- Joins piston and eye in the oil cylinder that balances a robot's arm.
- Datum: the piston's front face. The eye's end face lies 372 mm from it.
- Both neighbours have M20 x 2.5 threads, 30 mm deep, square to those faces.
- Between them the rod runs through a seal, a wiper and a guide band, all for 32 mm, with a stroke of 235 mm at up to 0.4 m/s. With the rod fully in, the eye's end face still stands 52 mm outside their housing.
- Pull: 24 to 37 kN with every lowering of the arm. It never pushes.
- A rubber bellows covers the outer part, indoors.
- The eye must come off for repair while the piston is in the cylinder.
- 60 a year.

A pull that pulses but never reverses is kindest to a thread that is tightened hard against a shoulder. Each end therefore has a stud 26 mm long, with M20 thread on its outer 21 mm, and a flat shoulder. At 300 N m the joint is clamped by roughly 300 / (0.2 × 0.02) = 75 kN, twice the working pull, so it doesn't open.

Behind each thread a relief, 16.4 across and 5 wide, lets the die run out and the shoulder seat. It is the weakest section: 37,000 / 211 = 175 MPa in service, and 355 MPa from clamping. While the joint is tightened, about half the torque also twists the relief: 150 N m give 173 MPa of shear, and with the 355 MPa an equivalent stress of 465 MPa. That calls for 42CrMo4, quenched and tempered, which yields at 750 MPa in this size. In sharp inner corners a pulsing pull can start a crack, so the relief's are turned with a radius of 1.2 mm. At the shoulder this radius reaches 18.8 across, so both neighbours' threads need their usual countersink, 20 across or a little more.

Two flats, 24 across and 12 long, sit right behind the eye, where a spanner can hold the rod. They stay outside the seal in service, but it passes over them when it is fitted from the eye's end. Milled into the full 32 mm, they would end in a sharp step 4 mm high, which would cut its lip. They therefore sit on a neck of 30 mm, which the lip clears, as it is about 31 across when free; a cone 2 mm long then leads it up to the full rod. On this neck, flats 27 across would be only 13 wide; at 24 across they are 18. Neck and cone are deburred and polished before chroming.

The rod is turned from bright bar, ground centreless and hard-chromed 15 µm, because the seal needs a smooth, hard surface.

The model, in CadQuery:

```python
"""Piston rod."""

import cadquery as cq

ROD_D = 32
ROD_L = 372
ROD_THREAD = (20, 2.5, 26)
ROD_FLATS = (24, 14)  # for a spanner, behind the eye: across, length with the cone that leads the seal on

ROD_PROFILE = [(ROD_THREAD[0] / 2 - 2, -ROD_THREAD[2]), (ROD_THREAD[0] / 2, 2 - ROD_THREAD[2]), (ROD_THREAD[0] / 2, 0), (ROD_D / 2 - 1, 0), (ROD_D / 2 - 0.03, 2)]
EYE_PROFILE = [*ROD_PROFILE[:-1], (ROD_D / 2 - 1, ROD_FLATS[1] - 2), (ROD_D / 2 - 0.03, ROD_FLATS[1])]  # with a neck for the flats, which the seal's lip clears
ROD_RELIEF = (8.2, 5, 1.2)  # radius, width, radius of its inner corners


def relief(z):
    """The ring cut away behind a thread, from height z up."""
    floor, width, corner = ROD_RELIEF
    return (
        cq.Workplane("XZ")
        .moveTo(ROD_D / 2, z)
        .lineTo(ROD_D / 2, z + width)
        .lineTo(floor + corner, z + width)
        .tangentArcPoint((-corner, -corner))
        .lineTo(floor, z + corner)
        .tangentArcPoint((corner, -corner))
        .close()
        .revolve(360, (0, 0), (0, 1))
    )


def make_piston_rod():
    profile = ROD_PROFILE + [(r, ROD_L - z) for r, z in EYE_PROFILE[::-1]]
    rod = (
        cq.Workplane("XZ")
        .polyline([(0, profile[0][1]), *profile, (0, profile[-1][1])])
        .close()
        .revolve(360, (0, 0), (0, 1))
    )
    flats = (
        cq.Workplane("XY", origin=(0, 0, ROD_L - ROD_FLATS[1] + 2))
        .rarray(ROD_FLATS[0] + 10, 1, 2, 1)
        .rect(10, ROD_D)
        .extrude(ROD_FLATS[1] - 2)
    )
    return rod.cut(relief(-ROD_RELIEF[1])).cut(relief(ROD_L)).cut(flats)


result = make_piston_rod()
```
